Please design the insulator between the windings and the front half of a stepper's stator. It is pushed in from the front, and the coils are then needle-wound over it. Zero is the stator's front face, radii from the centre line.

The stator has eight poles with necks 4.4 mm wide. The slots between them run from 14.7 to 19 mm out, measured along each pole's middle to flat walls square to it, with 1.4 mm mouths, and you may line them to just short of 15 mm deep. Each coil is 20 turns of wire 0.48 mm over its enamel, and the winding needle is 1.1 mm wide. The end cap leaves an octagonal room 38.2 mm across flats and 6.2 mm deep, with a 27 mm hub in the middle. Supply is 48 V, and the material must not carry a flame. Quantity: 10,000 a year.

The part has to insulate, guide the wire and leave the needle its way, in one piece. I mould it in flame-retardant PA6, unfilled so that it runs into thin walls, and part the mould at the stator's face.

Eight liners reach 14.6 mm into the slots. They are about 1 mm thick at the root and 0.7 mm at the tip, from 0.5° of draft on each side, with 0.02 mm of play to the steel. That leaves a winding depth of 2.3 mm, room for four wires side by side.

Over each pole lies a 0.8 mm saddle with rounded edges, so the wire doesn't bend over a corner. A 1 mm flange keeps the coil from slipping into the bore and stops at the slot's mouth to leave the needle its lane. An octagonal rim, 37.8 mm across flats, holds the coil's outside. Rim and flanges stand 5.5 mm high, 0.7 mm short of the cap.

The part in build123d (millimetres):

```python
"""Front former."""

from math import cos, radians, sin
from build123d import *

SHEET, STATOR_SHEETS = 0.5, 60
POLES = 8
SHOE_Y = 14.7
YOKE_Y = 19
NECK_W = 4.4
SLOT_MOUTH = 1.4
STACK_L = STATOR_SHEETS * SHEET
MOULD_DRAFT, MOULD_R, LINER_R = 0.5, 0.4, 0.25
LINER_PLAY, LINER_ROOT, LINER_L = 0.02, 1, STACK_L / 2 - 0.4  # the liner's two faces, from the steel of the slot
FLANGE_T, RIM_T, SADDLE_T = 1, 0.9, 0.8
FRONT_FORMER_H = 5.5
COIL_IN_Y, COIL_OUT_Y = SHOE_Y + LINER_ROOT, YOKE_Y - LINER_ROOT
CORE_W = NECK_W + 2 * LINER_ROOT
ON_FLOOR = (Align.CENTER, Align.CENTER, Align.MIN)


def turned(point, angle):
    """A point of the plane, turned about the centre line."""
    c, s = cos(radians(angle)), sin(radians(angle))
    return (point[0] * c - point[1] * s, point[0] * s + point[1] * c)


def mouth_edge(y):
    """The point at that height of a pole where the slot's mouth, carried on outward, passes it."""
    half = radians(180 / POLES)
    return (y, (y * sin(half) - SLOT_MOUTH / 2) / cos(half))


def slot_wall(inset):
    """The wall of the slot that is centred on +x, inset from the steel: shoe, neck, yoke, neck, shoe."""
    shoe, neck, yoke = SHOE_Y + inset, NECK_W / 2 + inset, YOKE_Y - inset
    side = [turned(p, -180 / POLES) for p in (mouth_edge(shoe), (shoe, neck), (yoke, neck))]
    return [*side, (yoke / cos(radians(180 / POLES)), 0), *[(x, -y) for x, y in reversed(side)]]


height = FRONT_FORMER_H

with BuildSketch() as liner:
    Polygon(*slot_wall(LINER_PLAY), *reversed(slot_wall(LINER_ROOT)), align=None)
    fillet(liner.vertices(), LINER_R)
with BuildSketch() as flange:
    ends = [mouth_edge(COIL_IN_Y - FLANGE_T), mouth_edge(COIL_IN_Y)]
    Polygon(*[(x, -y) for x, y in ends], *reversed(ends), align=None)
with BuildPart() as saddle:
    with Locations(((COIL_IN_Y + COIL_OUT_Y) / 2, 0)):
        Box(COIL_OUT_Y - COIL_IN_Y + FLANGE_T, CORE_W, SADDLE_T, align=ON_FLOOR)
    fillet(saddle.edges().filter_by(Axis.X).group_by(Axis.Z)[-1], MOULD_R)
with BuildPart() as body:
    with BuildSketch():
        RegularPolygon(COIL_OUT_Y + RIM_T, POLES, major_radius=False, rotation=180 / POLES)
    extrude(amount=height, taper=MOULD_DRAFT)
    with BuildSketch():
        RegularPolygon(COIL_OUT_Y, POLES, major_radius=False, rotation=180 / POLES)
    extrude(amount=height, taper=-MOULD_DRAFT, mode=Mode.SUBTRACT)
    # on each pole, a flange as wide as the coil, which leaves the needle its lane, and a saddle that the wire is wound over
    with BuildSketch():
        with PolarLocations(0, POLES):
            add(flange.sketch)
    extrude(amount=height, taper=MOULD_DRAFT)
    with PolarLocations(0, POLES):
        add(saddle.part)
    with BuildSketch():
        with PolarLocations(0, POLES, start_angle=180 / POLES):
            add(liner.sketch)
    extrude(amount=LINER_L, dir=(0, 0, -1), taper=MOULD_DRAFT)

result = body.part
```
